- Short axle for a guide roller in a truck's mast and reach carriage; 12 a truck, 1440 a year.
- Datum: the face of the steel plate or rail that it is welded to.
- The seat there is a 40 mm hole, in some places blind and 10.5 mm deep.
- Roller: bore 60, width 30; its inner ring stands still and is at least 76 mm across. Its middle runs 23 mm from the plate.
- Radial load: up to 15 kN.
- A cap closes the outer end and holds the roller. Its flange is 72 mm across, with two M5 screws on a 49 mm circle.
- The cap's plug, 37.9 mm across and 20 long, carries a small side roller and goes inside the stub. Shims of 0.5 to 4 mm under the cap set its position. The side roller reaches 23.3 mm in from the cap's flange; its axle lies in line with the two screws and must stand square to the track.

The stub must be welded on one end and hold a bearing on the other, with a second roller inside. I turn it from S355 bar, which welds without preheating fuss, and mask the bearing seat, the pocket and the threads when the assembly is painted.

A 39.8 mm spigot, 10 long, centres it even in the blind seats. The collar is 72 mm across and 8 high: a 5 mm fillet fits round it and stays below the roller, and only the inner ring touches it. The weld sees 15 kN x 23 mm = 345 Nm, about 24 MPa on its 3.5 mm throat; the 15 kN itself adds 19 MPa of shear, which makes 31 MPa together.

The seat is 59.98 mm and as long as the roller is wide. A 38 mm pocket, 24 deep, takes the cap's plug with at least 4 mm to spare at its end, and the side roller with 1.2 mm under the thinnest shim. That leaves a wall of 11 mm, and the M5 threads sit in its middle with 3 mm of steel on either side. They set the way the side roller runs, so the stub is welded on with its two threads in a line square to the track. A 14 mm bore runs on through the spigot.

CAD program (CadQuery, mm):

```python
"""Roller stub. The collar stands on z = 0 and takes a 5 mm fillet all round; in the plates' through holes the spigot takes a ring weld too, which stays under the face. The side roller lies in its pocket."""

import math
import cadquery as cq

ROLLER_BORE = 60
ROLLER_W = 30
STUB_COLLAR, STUB_COLLAR_D, STUB_SPIGOT, STUB_DEPTH, STUB_POCKET, STUB_DRAIN = 8, 72, 40, 10, (38, 24), 14
STUB_END = STUB_COLLAR + ROLLER_W
THRUST_PCD = 49
PITCH = {3: 0.5, 4: 0.7, 5: 0.8, 6: 1, 8: 1.25, 10: 1.5, 12: 1.75, 16: 2, 20: 2.5}
POINT = 0.5 / math.tan(math.radians(59))  # height of a drill's point over its diameter


def turned(*profile):
    """Revolves (radius, height) points about the z axis."""
    return cq.Workplane("XZ").polyline(profile).close().revolve(360, (0, 0), (0, 1))


def tapped(size, depth):
    """Blind threads, drilled three pitches deeper."""
    pitch = PITCH[size]
    d = round(size - pitch + 0.01, 1)
    drilled = depth + 3 * pitch
    return turned((0, 0), (size / 2, 0), (size / 2, -depth), (d / 2, -depth), (d / 2, -drilled), (0, -drilled - d * POINT))


THRUST_BOLTS = [(THRUST_PCD / 2, 0), (-THRUST_PCD / 2, 0)]

seat, spigot, collar, pocket, floor, drain = ROLLER_BORE / 2 - 0.01, STUB_SPIGOT / 2 - 0.1, STUB_COLLAR_D / 2, STUB_POCKET[0] / 2, STUB_END - STUB_POCKET[1], STUB_DRAIN / 2
part = turned((drain, -STUB_DEPTH), (spigot - 1, -STUB_DEPTH), (spigot, 1 - STUB_DEPTH), (spigot, 0), (collar, 0), (collar, STUB_COLLAR), (seat, STUB_COLLAR), (seat, STUB_END - 1), (seat - 1, STUB_END),
              (pocket + 0.5, STUB_END), (pocket, STUB_END - 0.5), (pocket, floor), (drain, floor))
for x, y in THRUST_BOLTS:
    part = part.cut(tapped(5, 12).translate((x, y, STUB_END)))

result = part
```
